- Holds the cylinder, oil store and control valve of a prosthetic knee's damper. Datum: its lower pivot; z along the rod, x forward.
- Pivot: two flanged bushes, 12 mm outside, 6 mm deep, flanges 1 mm thick. Frame walls at y ±19.1, widening from z 10 to ±20.5 at z 20 (z 24 at the rear).
- Piston: 25 mm, its top at z 79, stroke 30.3 mm. A gland with M27 × 1 thread closes the top at z 97.
- Oil store: an 18 mm piston, 14 mm long, with 21 mm of travel. Its M20 × 1 cap closes at z -11.
- Valve at x -20, y 7.5: a stepped sleeve with O-rings, 9 to 10.5 mm, from z 32 to 85; M12 × 1 cap above, 16 mm actuator below z 22.
- Two check valves with 5 mm balls.
- Filling port in front at z 27, shut by an M4 screw on a 7 mm bonded seal. A 2.4 mm oil thermistor, glued in from below at x -26, y -8.
- A cover passes behind. Its 6 mm board posts, at y ±14.5, come to x -30.6 at z 68 and x -31.8 at z 39; its panel seat comes to x -30.8 at z 83. Beside the posts it stays behind x -33 up to z 41. The damper's swing brings it up to 0.4 mm nearer.
- 160 bar; 7.9 kN along the rod; wet outside.
- 400 a year.

Everything under pressure goes into one block, so drilled passages replace hoses. It is milled from 7075-T6, bored from both ends and hard anodised, which gives the seals a hard bore to run on.

The barrel is 31 mm outside. Where oil presses on it, its wall is thinnest at the 25.5 mm mouth: 2.75 mm, where 160 bar gives 16 × (15.5² + 12.75²) / (15.5² - 12.75²) = 83 MPa at the bore. The oil store sits below the cylinder on the same axis, under a 4 mm floor. Its barrel widens into two lugs for the pivot bushes.

The valve block behind the barrel is 39 mm wide and clears the walls by at least 0.7 mm. The valve's cavity narrows downward in steps with lead-ins, so no O-ring is dragged across a port on its way in. The check balls seat on the edge where the drill's cone meets the 3.3 mm passage. Eight 4 mm seats take plugs that close the drillings. The back is flat at x -29, with a small pad to -31 where ports need depth.

The model, in build123d:

```python
"""Cylinder body."""

import math
from build123d import *

PITCH = {2: 0.4, 2.5: 0.45, 3: 0.5, 4: 0.7, 5: 0.8, 6: 1, 8: 1.25}
FINE = 1  # pitch of the M8, M12, M20 and M27 threads
TAP_PAST, DRILL_PAST = 2, 4  # pitches that tap and drill go past a screw's tip
LEAD = 0.4  # lead-in of bores and shaft ends
POINT = math.tan(math.radians(31))  # slope of a drill's point
PIVOT_D = 10
BORE_D, BORE_FLOOR, BARREL_R, BARREL_TOP = 25, 34, 15.5, 97
MOUTH_D, MOUTH_Z = 25.5, 78.2  # relief in which the piston's ring passes the upper ports
FOOT_Z, FOOT_R, FOOT_LUG, FOOT_CORNER = -11, 12.5, (9.5, 18), 2  # round the accumulator; half width and face of the pivot's lugs
MANIFOLD_Z, MANIFOLD_BACK, MANIFOLD_SIDE, MANIFOLD_CORNER, MANIFOLD_R = (22, 94), -29, 19.5, -8, 6
PORT_PAD_X, PORT_PAD_Y, PORT_PAD_TOP, PORT_PAD_R = -31, (-4, 10.5), 41, 3  # it leaves 2.5 of wall between its plugs and the valve
VALVE_X, VALVE_Y, GALLERY_X, CHECK_Y, RETURN_Y, PORT_Y, CHECK_Z = -20, 7.5, -19, -10, -1.5, 6, sum(MANIFOLD_Z) / 2
PORT_D, PORT_LOW, PORT_A, PORT_C, PORT_B = 3.3, 28, 36, 60, 80  # accumulator, flexion chamber, return, extension chamber
RETURN_Z = 29  # the foot of the return gallery
CHECK_THREAD = 8
CHECK_D = 7
CHECK_SEAT = 14.5
CHECK_PLUG_L = 8
PLUG_D, PLUG_L = 4, 4  # expander plugs
FILL_X = 14.8
FILL_Z = 27
FILL_SPOT = 8
GLAND_THREAD = 27
GLAND_THREAD_L = 7.5
PIVOT_BUSH = (PIVOT_D, 12, 7, 18)
PIVOT_SEAT_L = 6.3
STORE_D, STORE_ROOF, STORE_THREAD, STORE_THREAD_L = 18, 30, 20, 6
CAVITY_D, CAVITY_Z, SLEEVE_Z = (8.8, 9, 9.7, 10.5), (34.5, 57.6, 76.6, 88), (32, 85)  # each step's diameter and top; the sleeve's ends
CAVITY_BALL, CAVITY_BALL_Z, CAVITY_MOUTH = 9.525, 57.4, 12.4  # a round lead-in for the deepest O-ring; room for the cap beside the barrel
NOSE_D, NOSE_L, NOSE_DRILL, THROAT_D = 8, 7, (7.8, 8), 5.4  # the chamber under the sleeve, and the way up from it
VALVE_THREAD = 12
VALVE_THREAD_L = 4.5
MOTOR_FLANGE_T = 1.5
MOTOR_EARS = 22
MOTOR_TURN = -35
MOTOR_SCREW_L = 6
MOTOR_GRIP = MOTOR_SCREW_L - MOTOR_FLANGE_T
PROBE_AT, PROBE_D, PROBE_L = (-26, -8), 2.5, 6
CAP_RING = (20, 1.5, 23, 1.15)
FAR = 90
BELOW = (Align.CENTER, Align.CENTER, Align.MAX)
ABOVE = (Align.CENTER, Align.CENTER, Align.MIN)


def facing(at, way):
    """A place at a point whose z looks along way: a hole is sunk, and a screw driven, against it."""
    return Plane(origin=at, z_dir=way).location


def on_flank(spots, y):
    """Places on both flanks, at +-y, looking outward."""
    return [facing((x, s * y, z), (0, s, 0)) for x, z in spots for s in (1, -1)]


def polar(r, angle):
    return r * math.cos(math.radians(angle)), r * math.sin(math.radians(angle))


def half_section(points):
    """The half section (r, z) of a round piece."""
    return Face(Wire.make_polygon([(r, 0, z) for r, z in points]))


def drilled(d, depth, lead=0.0):
    """A blind hole below z = 0 that ends in the drill's point."""
    mouth = [(d / 2 + lead, 0), (d / 2, -lead)] if lead else [(d / 2, 0)]
    return Solid.revolve(half_section([(0, 0), *mouth, (d / 2, -depth), (0, -depth - d / 2 * POINT)]), 360, Axis.Z)


def bored(d, depth, lead=0.0):
    """A flat-bottomed hole below z = 0."""
    mouth = [(d / 2 + lead, 0), (d / 2, -lead)] if lead else [(d / 2, 0)]
    return Solid.revolve(half_section([(0, 0), *mouth, (d / 2, -depth), (0, -depth)]), 360, Axis.Z)


def tap_depths(m, grip):
    """Depth of thread and of tap drill for a screw that goes in by grip."""
    return grip + TAP_PAST * PITCH[m], grip + DRILL_PAST * PITCH[m]


def tapped(m, grip):
    """A blind tapped hole below z = 0."""
    thread, depth = tap_depths(m, grip)
    core = (m - PITCH[m]) / 2
    return Solid.revolve(half_section([(0, 0), (m / 2, 0), (m / 2, -thread), (core, -thread), (core, -depth), (0, -depth - core * POINT)]), 360, Axis.Z)


def box(x, y, z):
    """A box between pairs of coordinates."""
    return Solid.make_box(abs(x[1] - x[0]), abs(y[1] - y[0]), abs(z[1] - z[0]), Plane((min(x), min(y), min(z))))


CROSS_PORTS = [(PORT_PAD_X, PORT_Y, PORT_LOW, -2), (PORT_PAD_X, PORT_Y, PORT_A, -7), (MANIFOLD_BACK, CHECK_Y, PORT_A, -3), (MANIFOLD_BACK, CHECK_Y, PORT_B, -3)]  # mouth, and x where the drill ends
SIDE_PORTS = [(-MANIFOLD_SIDE, PORT_C, VALVE_Y), (MANIFOLD_SIDE, RETURN_Z, RETURN_Y), (MANIFOLD_SIDE, PORT_B, CHECK_Y)]  # y of the mouth, z, and y where the drill ends; the return gallery joins the first two
MOTOR_HOLES = [(VALVE_X + x, VALVE_Y + y) for x, y in (polar(MOTOR_EARS / 2, MOTOR_TURN + s * 90) for s in (1, -1))]
PLUG_SEATS = ([facing((x, y, z), (-1, 0, 0)) for x, y, z, _ in CROSS_PORTS] + [facing((GALLERY_X, y, z), (0, y, 0)) for y, z, _ in SIDE_PORTS]
              + [facing((GALLERY_X, RETURN_Y, MANIFOLD_Z[0]), (0, 0, -1))])
DRILLINGS = [(PORT_D, end - x) for x, _, _, end in CROSS_PORTS] + [(PORT_D, abs(end - y)) for y, _, end in SIDE_PORTS] + [(PORT_D, PORT_C - MANIFOLD_Z[0])]
CHECK_DEPTH = MANIFOLD_Z[1] - CHECK_Z - CHECK_SEAT - (CHECK_D - PORT_D) / 2 * POINT
GLAND_MOUTH, STORE_MOUTH = GLAND_THREAD_L + 2 * FINE, STORE_THREAD_L + 2 * FINE
RING_LEAD = 0.5 * math.sqrt(3)  # length of an O-ring's 30 degree lead-in, for 1 on the diameter


def foot_outline():
    """The accumulator's barrel, drawn out into the pivot's two lugs."""
    corner = Vector(FOOT_LUG)
    touch = math.degrees(math.atan2(corner.Y, corner.X) - math.acos(FOOT_R / corner.length))
    with BuildSketch() as outline:
        with BuildLine():
            front, back = [CenterArc((0, 0), FOOT_R, turn - touch, 2 * touch) for turn in (0, 180)]
            Polyline(front @ 1, corner, (-corner.X, corner.Y), back @ 0)
            Polyline(back @ 1, -corner, (corner.X, -corner.Y), front @ 0)
        make_face()
        fillet(outline.vertices().filter_by(lambda v: abs(v.Y) > FOOT_R), FOOT_CORNER)
    return outline.sketch


def manifold_outline():
    """The barrel and the valve block behind it."""
    corner = Vector(MANIFOLD_CORNER, MANIFOLD_SIDE)
    touch = math.degrees(math.atan2(corner.Y, corner.X) - math.acos(BARREL_R / corner.length))
    with BuildSketch() as outline:
        with BuildLine():
            barrel = CenterArc((0, 0), BARREL_R, -touch, 2 * touch)
            Polyline(barrel @ 1, corner, (PORT_PAD_X, corner.Y), (PORT_PAD_X, -corner.Y), (corner.X, -corner.Y), barrel @ 0)
        make_face()
        fillet(outline.vertices().filter_by(lambda v: v.X <= MANIFOLD_CORNER), MANIFOLD_R)
    return outline.sketch


def port_pad_outline():
    """What stands on the valve block's back, seen along x."""
    with BuildSketch() as outline:
        with Locations((PORT_PAD_Y[0], MANIFOLD_Z[0])):
            Rectangle(PORT_PAD_Y[1] - PORT_PAD_Y[0], PORT_PAD_TOP - MANIFOLD_Z[0], align=Align.MIN)
        fillet(outline.vertices().group_by(Axis.Y)[-1], PORT_PAD_R)
    return outline.sketch


def valve_cavity():
    """From the cap's thread down to the motor's pilot, with a lead-in for each O-ring."""
    (low, high), (floor, first, second, third), (a, b, c, d) = MANIFOLD_Z, [d / 2 for d in CAVITY_D], CAVITY_Z
    core, thread_end = (VALVE_THREAD - FINE) / 2, high - VALVE_THREAD_L
    with BuildPart() as cavity:
        revolve(half_section([(0, BARREL_TOP), (CAVITY_MOUTH / 2, BARREL_TOP), (CAVITY_MOUTH / 2, high), (VALVE_THREAD / 2, high), (VALVE_THREAD / 2, thread_end), (core, thread_end), (core, d),
                              (third, d - 2 * RING_LEAD * (core - third)), (third, c), (second, c - 2 * RING_LEAD * (third - second)), (second, b), (first, b), (first, a), (floor, a),
                              (floor, SLEEVE_Z[0]), (THROAT_D / 2, SLEEVE_Z[0]), (THROAT_D / 2, low + NOSE_L), (NOSE_D / 2, low + NOSE_L), (NOSE_D / 2, low + 2 * RING_LEAD * LEAD),
                              (NOSE_D / 2 + LEAD, low), (0, low)]), Axis.Z)
        with Locations((0, 0, CAVITY_BALL_Z)):
            Sphere(CAVITY_BALL / 2)
            Cylinder(CAVITY_BALL / 2, CAVITY_BALL / 2, align=ABOVE)
        with Locations(facing((0, 0, low), (0, 0, -1))):
            add(drilled(*NOSE_DRILL))
    return cavity.part


low, high = MANIFOLD_Z
with BuildPart() as housing:
    extrude(Plane.XY.offset(FOOT_Z) * foot_outline(), amount=low - FOOT_Z, dir=(0, 0, 1))
    extrude(Plane.XY.offset(low) * manifold_outline(), amount=high - low, dir=(0, 0, 1))
    add(box((PORT_PAD_X, MANIFOLD_BACK), (-FAR, FAR), MANIFOLD_Z), mode=Mode.SUBTRACT)  # room for the calf cover
    extrude(Plane.YZ.offset(PORT_PAD_X) * port_pad_outline(), amount=MANIFOLD_BACK - PORT_PAD_X, dir=(1, 0, 0))
    with Locations((0, 0, high)):
        Cylinder(BARREL_R, BARREL_TOP - high, rotation=(0, 0, 180), align=ABOVE)
    core = (GLAND_THREAD - FINE) / 2
    revolve(half_section([(0, BARREL_TOP), (GLAND_THREAD / 2, BARREL_TOP), (GLAND_THREAD / 2, BARREL_TOP - GLAND_THREAD_L), (core, BARREL_TOP - GLAND_THREAD_L), (core, BARREL_TOP - GLAND_MOUTH),
                          (MOUTH_D / 2, BARREL_TOP - GLAND_MOUTH - RING_LEAD * (2 * core - MOUTH_D)), (MOUTH_D / 2, MOUTH_Z), (BORE_D / 2, MOUTH_Z - RING_LEAD * (MOUTH_D - BORE_D)),
                          (BORE_D / 2, BORE_FLOOR), (0, BORE_FLOOR)]), Axis.Z, mode=Mode.SUBTRACT)
    core, mouth = (STORE_THREAD - FINE) / 2, FOOT_Z + STORE_MOUTH
    revolve(half_section([(0, FOOT_Z), (STORE_THREAD / 2, FOOT_Z), (STORE_THREAD / 2, FOOT_Z + STORE_THREAD_L), (core, FOOT_Z + STORE_THREAD_L), (core, mouth),
                          (STORE_D / 2, mouth + RING_LEAD), (STORE_D / 2, STORE_ROOF), (0, STORE_ROOF)]), Axis.Z, mode=Mode.SUBTRACT)
    with Locations(facing((0, 0, FOOT_Z), (0, 0, -1))):
        add(bored(*CAP_RING[2:]), mode=Mode.SUBTRACT)
    with Locations(*on_flank([(0, 0)], FOOT_LUG[1])):
        add(bored(PIVOT_BUSH[1], PIVOT_SEAT_L, LEAD), mode=Mode.SUBTRACT)
    with Locations((VALVE_X, VALVE_Y, 0)):
        add(valve_cavity(), mode=Mode.SUBTRACT)
    with Locations(*[facing((x, y, low), (0, 0, -1)) for x, y in MOTOR_HOLES]):
        add(tapped(2, MOTOR_GRIP), mode=Mode.SUBTRACT)
    with Locations(facing((*PROBE_AT, low), (0, 0, -1))):
        add(drilled(PROBE_D, PROBE_L), mode=Mode.SUBTRACT)
    with Locations(facing((GALLERY_X, CHECK_Y, low), (0, 0, -1)), (GALLERY_X, CHECK_Y, high)):  # the balls seat on the edge where the drill's cone meets the passage
        add(drilled(CHECK_D, CHECK_DEPTH), mode=Mode.SUBTRACT)
        add(bored(CHECK_THREAD, CHECK_PLUG_L), mode=Mode.SUBTRACT)
    with Locations((GALLERY_X, CHECK_Y, CHECK_Z)):
        Cylinder(PORT_D / 2, high - low, mode=Mode.SUBTRACT)
    for seat, drilling in zip(PLUG_SEATS, DRILLINGS):
        with Locations(seat):
            add([bored(PLUG_D, PLUG_L), drilled(*drilling)], mode=Mode.SUBTRACT)
    with Locations(facing((FILL_X, 0, FILL_Z), (1, 0, 0))):  # filling port
        Cylinder(FILL_SPOT / 2, 2, align=ABOVE, mode=Mode.SUBTRACT)
        Cylinder(2, FILL_X, align=BELOW, mode=Mode.SUBTRACT)

result = housing.part
```
